A thyristor's clamping force of 16 kN, its current of 895 A rms and its centre gate contact all pass through this piece. Above it lies a flat terminal foot, 38 mm across; below, a 38 mm molybdenum disc with a 7.5 mm centre hole, which with its foil puts the chip 1.3 mm below this piece. The gate contact sits in a plastic cup 5 mm tall and 6.8 mm across, with ribs to 7.2 mm. The cup is backed by the terminal foot and must stay at least 0.2 mm above the chip. A sleeved wire, 1 mm in diameter, leaves the cup radially with its centre 0.9 mm below the foot. A silicone lip moulded to 37.5 mm grips the outside. 20,000 are needed yearly.

Copper carries the current with little loss and is strong enough here. The piece is turned from bar, reamed, slotted, lapped on both faces and nickel plated.

Height follows from the gate cup: 4 mm of copper plus 1.3 mm of disc and foil puts the chip 5.3 mm below the foot, so a 5 mm cup clears it by 0.3 mm. The 38 mm diameter matches both neighbours and stretches the silicone lip by 0.5 mm.

A 7 mm through bore lets the cup's ribs bite by 0.1 mm a side. From it, one slot 2.5 mm wide and 2.2 mm deep runs out to the rim, giving the sleeve 0.75 mm on each side and leaving 1.8 mm of copper below. The slotted top keeps about 1,020 mm² of contact, loaded to 15.7 MPa. The outer edges have 0.3 mm chamfers.

CAD program (CadQuery, mm):

```python
"""Thyristor pressure piece."""

import cadquery as cq

CONTACT_D = 38
PIECE_H, PIECE_CHAMFER = 4, 0.3
CUP_D = 7
LEAD_SLOT_W, LEAD_SLOT_H = 2.5, 2.2


def make_diode_pressure_piece():
    return (
        cq.Workplane("XY")
        .circle(CONTACT_D / 2)
        .extrude(PIECE_H)
        .edges("%CIRCLE")
        .chamfer(PIECE_CHAMFER)
    )


piece = (
    make_diode_pressure_piece()
    .faces(">Z")
    .workplane(origin=(0, 0, PIECE_H))
    .hole(CUP_D)
    .faces(">Z")
    .workplane(origin=(0, 0, PIECE_H))
    .center(-CONTACT_D / 2, 0)
    .rect(CONTACT_D, LEAD_SLOT_W)
    .cutBlind(-LEAD_SLOT_H)
)

result = piece
```
